The free-rolling wheels of a small tracked robot stand beyond the end of its tracks. We need the arm that holds one, flat on the outside of the track's side plate.

Datum is the track's idler axis, with u towards the robot's middle and w up:

- wheel bearing housing at (-114, 11): 27 mm pilot, four M4 on a 38 mm circle at 45 degrees, barrel 47 mm across;
- M5 screws at (-50, 7), into a nut clinched in the 2.28 mm side plate, and at (80, 0), into a spacer of the frame;
- the idler's M6 screw passes through and shifts from -4 to +2 mm in u;
- on that screw, outside the arm, a tensioning cam of 10 to 16 mm radius pushes against a pressed-in 4 mm pin at (14, 0).

The wheel's middle lies 34.7 mm outboard of the side plate. One wheel may briefly carry the whole robot, 250 N. It should then lean by less than 1 degree. Outdoor use, eight a year.

Strength is easy here; lean decides. The wheel's load acts 31.5 mm from the middle of the arm and twists it with 7.9 N m. The nearer M5 screw holds only to the thin side plate, which cannot stop a twist; the first firm hold is the idler's axle, to which the M6 screw clamps the arm. Over the 114 mm from there to the wheel's axle, a 6.35 mm plate about 46 mm wide twists by 0.55 degrees. Stiffness goes with the cube of thickness, so 3 mm would lean by about 5.

I laser-cut the arm from 6.35 mm 6061 and anodise it. It tapers from a 27.5 mm radius round the axle, 4 mm more than the housing's barrel, to 13 mm at the far screw. Near the idler it is still about 38 mm wide, which gives the cam a broad face.

The housing centres in a 27.4 mm hole. The idler's screw has a slot, 6.6 mm wide with 6 mm of travel. The housing's four screw holes are drilled in a jig, and the pin's hole is reamed there to 3.975 mm for a press fit.

The part in FreeCAD (millimetres):

```python
"""Wheel arm. Drawn from the track's drive axis, with x along u and y along w: the idler axis lies at (-495, 0)."""

import math
import FreeCAD as App
import Part
from FreeCAD import Vector

THICK_PLATE = 6.35
CUT_PLAY = 0.4  # of a pilot in a cut hole
CLEAR = {3: 3.4, 4: 4.5, 5: 5.5, 6: 6.6}
PIN_FIT = 0.025  # off the reamed hole of an m6 pin
TOOTH_PITCH = 10
PULLEY_TEETH = 44
TRACK_TEETH = 143
CAM_RISE = 6  # of the snail cams that tension the belts
CAM_SET = 2  # of the rise, with a new belt taut
IDLER_CAM_R = 12  # as set
CAM_PIN = (4, 8)
ARM_REACH = 114  # from the idler to the front axle
ARM_RISE = 11  # keeps the front wheels off the ground when the robot lies on its tracks
FRAME_SPACERS = [(-340, 44), (-340, -44), (-132, 44), (-132, -44), (-415, 0)]  # the last also holds the wheel arm
ARM_BOLT = (-545, 7)
ARM_W = 26
HOUSING_PILOT = 27
FRONT_HOUSING = (47, 6.5, 9.5, 38)


def polar(radius, angle):
    return radius * math.cos(math.radians(angle)), radius * math.sin(math.radians(angle))


def bolt_circle(diameter, count=4, start=45, centre=(0, 0)):
    return [(centre[0] + x, centre[1] + y) for x, y in (polar(diameter / 2, start + 360 * k / count) for k in range(count))]


def belt_centres(teeth, large, small):
    """The distance between two pulleys at which a belt of so many teeth is taut."""
    centres = teeth * TOOTH_PITCH / 2
    for _ in range(20):
        lean = math.asin((large - small) / centres)
        centres = (teeth * TOOTH_PITCH - math.pi * (large + small) - 2 * lean * (large - small)) / (2 * math.cos(lean))
    return centres


PULLEY_R = PULLEY_TEETH * TOOTH_PITCH / math.tau
TRACK_L = belt_centres(TRACK_TEETH, PULLEY_R, PULLEY_R)
IDLER_SLOT = (-TRACK_L + CAM_SET - CAM_RISE / 2, 0)
IDLER_PIN = (IDLER_CAM_R + CAM_PIN[0] / 2 - TRACK_L, 0)
FRONT_AXLE = (-TRACK_L - ARM_REACH, ARM_RISE)


def band(*circles):
    """The outline of a band drawn counterclockwise round circles (centre, radius)."""
    runs = []
    for (a, ra), (b, rb) in zip(circles, circles[1:] + circles[:1]):
        way = math.degrees(math.atan2(b[1] - a[1], b[0] - a[0]) - math.acos((ra - rb) / math.dist(a, b)))
        start = Vector(*a, 0) + Vector(*polar(ra, way), 0)
        end = Vector(*b, 0) + Vector(*polar(rb, way), 0)
        runs.append((start, end, way, b, rb))
    edges = []
    for (start, end, way, b, rb), (following, _, next_way, _, _) in zip(runs, runs[1:] + runs[:1]):
        middle = Vector(*b, 0) + Vector(*polar(rb, way + (next_way - way) % 360 / 2), 0)
        edges.append(Part.LineSegment(start, end).toShape())
        edges.append(Part.Arc(end, middle, following).toShape())
    return Part.Face(Part.Wire(edges))


def holes(points, diameter):
    return [Part.makeCylinder(diameter / 2, THICK_PLATE + 2, Vector(x, y, -1)) for x, y in points]


arm = band((FRONT_AXLE, FRONT_HOUSING[0] / 2 + 4), (FRAME_SPACERS[-1], ARM_W / 2)).extrude(Vector(0, 0, THICK_PLATE))

slot = band(
    ((IDLER_SLOT[0] - CAM_RISE / 2, IDLER_SLOT[1]), CLEAR[6] / 2),
    ((IDLER_SLOT[0] + CAM_RISE / 2, IDLER_SLOT[1]), CLEAR[6] / 2),
)
slot.translate(Vector(0, 0, -1))

cuts = [slot.extrude(Vector(0, 0, THICK_PLATE + 2))]
cuts += holes([FRONT_AXLE], HOUSING_PILOT + CUT_PLAY)
cuts += holes(bolt_circle(FRONT_HOUSING[3], centre=FRONT_AXLE), CLEAR[4])
cuts += holes([ARM_BOLT, FRAME_SPACERS[-1]], CLEAR[5])
cuts += holes([IDLER_PIN], CAM_PIN[0] - PIN_FIT)

result = arm.cut(cuts)
Part.show(result)
```
